The back of a caliper's slider shows six screw heads, which should be covered after final adjustment. Datum: x from the moving jaw's face, y from the beam's centreline.

- The flat back is bounded by y 13.5 on one side and x 59 at the right.
- On the other side its edge runs at y -13.5 up to x 38, slopes to y -18 at x 45, and stays there.
- Left of x 3 the jaws begin; keep clear of them.
- The heads lie flush or sunk, each within a 3.6 mm circle, at (9, ±11.3), (46, 11.3), (55.5, -13.2), (44, 0) and (54, 0).
- The back slides over benches and oily palms, and edges must not catch.
- A clamping knob beside the slider stands 0.15 mm behind the back and should not touch the bench.
- 50,000 a year.

A self-adhesive polyester film does this without fasteners. It resists oil, and a steel-rule die cuts it in one stroke.

Its thickness is 0.2 mm. That puts its face 0.05 mm beyond the knob, so the caliper rests on the film.

The outline follows the slider's back but stays inside it: 0.4 mm at the long straight edges, and 1 mm at the right end and along the lobe. The edge is then not the first thing that a palm or a bench meets. The lobe goes down to y = -17 because the screw at (55.5, -13.2) would otherwise lie half uncovered.

The outer corners are rounded by 1 mm, and the bends into the lobe by 10 and 5 mm, since sharp corners lift first. There are no holes: the film simply spans the heads, and has to be peeled off for repairs.

The model, in FreeCAD:

```python
"""Label, drawn as seen from the caliper's front, with the lobe on the side of the outside jaws.
The face at z = 0 is the exposed one; the face at z = LABEL_T carries the adhesive and lies on the slider's back."""

import FreeCAD as App
import Part
from FreeCAD import Vector

LABEL_T = 0.2
LABEL_OUTLINE = [(3, 13.1, 1), (3, -13.1, 1), (39, -13.1, 10), (45, -17, 5), (58, -17, 1), (58, 13.1, 1)]


points = [Vector(x, y, 0) for x, y, radius in LABEL_OUTLINE]
label = Part.Face(Part.makePolygon(points + points[:1])).extrude(Vector(0, 0, LABEL_T))
for x, y, radius in LABEL_OUTLINE:
    corner = Vector(x, y, LABEL_T / 2)
    edge = min(label.Edges, key=lambda e: e.CenterOfMass.distanceToPoint(corner))
    label = label.makeFillet(radius, [edge])

result = label
Part.show(result)
```
